We need a short upright for the front of a toy car's frame. It holds a suspension strut and one end of a brace.

Datum: the middle of its foot; x runs along the car. The foot stands on a flat cross member. Two M4 screws come up through that at x = ±9 mm and reach 10 mm into your part. At 42 mm height two M4 bolts cross it from side to side, also at x = ±9 mm, with nuts on the inner face. Their length leaves 10 mm for your part.

The strut pushes with about 8 N. The brace bolt's inner end, 18 mm from your part's middle, is the lifting arm's stop and may take 45 N, down and rearward. Use is indoors.

The frame's other straight members also take end screws 18 mm apart, so a shape that serves them too saves a tool. We need 100,000 a year.

Screws enter the end and bolts cross the side, so I use an extruded 6063-T6 section, 26 × 10 mm, sawn to 62 mm. The frame's other bars can share its die.

Two 3.3 mm ports, 18 mm apart, are the core size for M4. They are tapped 12 mm deep at the foot only, for 10 mm of screw. A 1.4 mm slit joins each port to the hollow cell beside it, so the die forms both with one core.

The outer walls are 1 mm, but each edge is a solid rib 3 mm thick. The 4.2 mm cross holes lie partly in these ribs, so the nuts do not crush the hollow part.

Without the brace's help, a level 45 N pulls a foot screw with 45 × 42/18 = 105 N. A downward one tips the post about its inner edge and pulls each with 45 × 13/5/2 = 59 N. M4 bears both. The 26 mm side lies along the car, where the strut pushes.

The model, in CadQuery:

```python
"""Post."""

import cadquery as cq

BAR_W, BAR_T, BAR_WALL = 26, 10, 1
PORT, PORT_D, PORT_RING, TAP_DEPTH = 9, 3.3, 3, 12  # screw ports at the core size of M4
SLOT_MOUTH, SLOT_W, CELL_END, PORT_SLIT = 3.4, 4.8, 10, 1.4
M4, PIVOT_HOLE = 4, 4.2
DECK = 71
POST_TOP, BRACE_Z = 133, 113
PORTS = [(-PORT, 0), (PORT, 0)]


def bar(length):
    """26 x 10 profile with a T-slot toward +y, two cells and two screw ports that open into them."""
    inner, cell_from = BAR_T - 2 * BAR_WALL, SLOT_W / 2 + BAR_WALL
    plane = cq.Workplane("XY")
    cell = (
        plane.center((cell_from + CELL_END) / 2, 0)
        .rect(CELL_END - cell_from, inner)
        .extrude(length)
        .cut(plane.center(PORT, 0).circle(PORT_RING).extrude(length))
        .edges("|Z")
        .fillet(0.4)
    )
    slot = plane.rect(SLOT_W, inner).extrude(length).edges("|Z").fillet(0.5)
    mouth = plane.center(0, BAR_T / 2).rect(SLOT_MOUTH, BAR_T / 2).extrude(length)
    ports = plane.pushPoints(PORTS).circle(PORT_D / 2).extrude(length)
    slit_x = PORT - PORT_RING / 2 - 0.5
    slits = plane.pushPoints([(-slit_x, 0), (slit_x, 0)]).rect(PORT_RING, PORT_SLIT).extrude(length)
    return (
        plane.rect(BAR_W, BAR_T)
        .extrude(length)
        .edges("|Z")
        .fillet(0.8)
        .cut(slot)
        .cut(mouth)
        .cut(cell)
        .cut(cell.mirror("YZ"))
        .cut(ports)
        .cut(slits)
    )


length = POST_TOP - DECK
holes = [(x, BRACE_Z - DECK) for x in (-PORT, PORT)]

result = (
    bar(length)
    .cut(cq.Workplane("XY").pushPoints(PORTS).circle(M4 / 2).extrude(TAP_DEPTH))
    .cut(cq.Workplane("XZ").pushPoints(holes).circle(PIVOT_HOLE / 2).extrude(BAR_T, both=True))
)
```
